Two shafts cross at 90 degrees in a gearbox and must turn at the same speed. Design one gear that serves on both. All stations run from the point where the axes cross.

Each shaft has a 12 mm seat that ends at 17 mm. The gear's back rests on a shim of 0.3 to 0.7 mm, 24 mm across, against a face at 26 mm. A washer 18 mm across, held by a screw in the shaft's end, clamps the gear from the front. A 4 × 4 × 8 mm key stands 1.5 mm out of the seat.

The peak torque is 4.5 N m, the top speed 6,000 rpm, and the mesh may have 0.06 mm of play. Each gear turns in a 50 mm bore, greased for life. We have no bevel generator, so the teeth must be milled, at module 2 or coarser. 4,000 a year.

Equal speeds allow two identical gears with 45 degree pitch cones. Twenty teeth of module 2 give a 40 mm pitch diameter and 42.4 mm over the tips, which clears the bore by 3.8 mm all round.

Milling means straight teeth, tapering toward the crossing point. The face is 7 mm wide. At peak the force on the 17.5 mm mean radius is 257 N, about 60 MPa at the tooth root. The flanks are case-hardened 16MnCr5, tumbled to smooth the cutter's ridges. Each gear's teeth are 0.03 mm thinner than half the pitch, which gives its half of the allowed play.

The back lies at 25.5 mm, for a 0.5 mm shim, on a 25 mm hub that covers the shim. The front face lies at 16.7 mm, just beyond the shaft's end, so the washer presses on the gear and not on the shaft. Even with the thinnest shim 0.1 mm remains. The keyway is 1.8 mm deep and leaves 0.3 mm over the key.

The model, in CadQuery:

```python
"""Bevel gear. The origin is the apex of the cones; a tooth space lies on +x."""

import math
import cadquery as cq

EDGE = 0.5
BEVEL_TEETH, BEVEL_MODULE, BEVEL_FACE = 20, 2, 7
BEVEL_ADDENDUM, BEVEL_DEDENDUM, BEVEL_BACKLASH, PRESSURE_ANGLE = 1.7, 2.2, 0.06, 20
BEVEL_CONE = BEVEL_TEETH * BEVEL_MODULE / math.sqrt(2)
BEVEL_FRONT, BEVEL_WEB, BEVEL_BACK, BEVEL_HUB, BEVEL_BORE = 16.7, 22.5, 25.5, 25, 12
KEY = 4
KEY_IN_HUB = 1.8


def half_section(corners):
    """(radius, z) points of a closed list of corners, each (diameter, z) or (diameter, z, chamfer)."""
    plain = [cq.Vector(c[0] / 2, c[1]) for c in corners]
    points = []
    for k, (corner, p) in enumerate(zip(corners, plain)):
        beside = (plain[k - 1], plain[(k + 1) % len(plain)])
        points += [p + (q - p).normalized() * corner[2] for q in beside] if len(corner) > 2 else [p]
    return [(p.x, p.y) for p in points]


def turned(corners):
    """A round piece, revolved about z."""
    return cq.Workplane("XZ").polyline(half_section(corners)).close().revolve(360, (0, 0, 0), (0, 1, 0))


def bevel_point(height, scale=1):
    """Diameter and z of a point at that height over the pitch cone, at the heel or scaled toward the apex."""
    return 2 * scale * (BEVEL_CONE + height) / math.sqrt(2), scale * (BEVEL_CONE - height) / math.sqrt(2)


def bevel_half_space(height):
    """Half the width of the space between two bevel teeth at the heel: a spherical involute."""
    pitch = math.radians(45)
    base = math.asin(math.sin(pitch) * math.cos(math.radians(PRESSURE_ANGLE)))
    roll = lambda cone: math.acos(math.cos(cone) / math.cos(base)) / math.sin(base) - math.acos(math.tan(base) / math.tan(cone))
    radius, z = bevel_point(height)[0] / 2, bevel_point(height)[1]
    half = 0
    for _ in range(4):
        cone = max(math.atan2(math.hypot(radius, half), z), base + 1e-9)
        half = radius * math.tan((math.pi / 2 + BEVEL_BACKLASH / 2 / BEVEL_MODULE) / BEVEL_TEETH + roll(cone) - roll(pitch))
    return half


def bevel_space():
    """Half of that space's outline, as (half width, height), from the round root up to over the tip."""
    fillet_h = 0.35 * BEVEL_DEDENDUM
    start, end = fillet_h - BEVEL_DEDENDUM, BEVEL_ADDENDUM + 0.2
    root = [(bevel_half_space(start) * math.sin(a), start - fillet_h * math.cos(a)) for a in (k * math.pi / 8 for k in range(4))]
    return root + [(bevel_half_space(h), h) for h in (start + (end - start) * k / 7 for k in range(8))]


BEVEL_TOE = 1 - BEVEL_FACE / BEVEL_CONE
TOE_TIP, HEEL_TIP = bevel_point(BEVEL_ADDENDUM, BEVEL_TOE), bevel_point(BEVEL_ADDENDUM)
BEVEL_TURNED = [(BEVEL_BORE, BEVEL_FRONT, EDGE), (TOE_TIP[0] - 2 * (BEVEL_FRONT - TOE_TIP[1]), BEVEL_FRONT), TOE_TIP, HEEL_TIP,
                (HEEL_TIP[0] - 2 * (BEVEL_WEB - HEEL_TIP[1]), BEVEL_WEB), (BEVEL_HUB, BEVEL_WEB), (BEVEL_HUB, BEVEL_BACK, 0.3), (BEVEL_BORE, BEVEL_BACK, EDGE)]

outlines = []
for scale in (BEVEL_TOE - 0.05, 1.05):
    across = cq.Plane(cq.Vector(1, 0, 1).normalized() * BEVEL_CONE * scale, xDir=(0, -1, 0), normal=(1, 0, 1))
    side = [(scale * w, scale * h) for w, h in bevel_space()]
    flanks = [(-w, h) for w, h in side[:0:-1]] + side
    outlines.append(cq.Workplane(across).spline(flanks).close().val())
space = cq.Workplane(obj=cq.Solid.makeLoft(outlines, True))

gear = turned(BEVEL_TURNED)
for k in range(BEVEL_TEETH):
    gear = gear.cut(space.rotate((0, 0, 0), (0, 0, 1), 360 * k / BEVEL_TEETH))
gear = gear.cut(cq.Workplane("XY").box(KEY, BEVEL_BORE / 2 + KEY_IN_HUB, 2 * BEVEL_BACK, centered=(True, False, False)))

result = gear
```
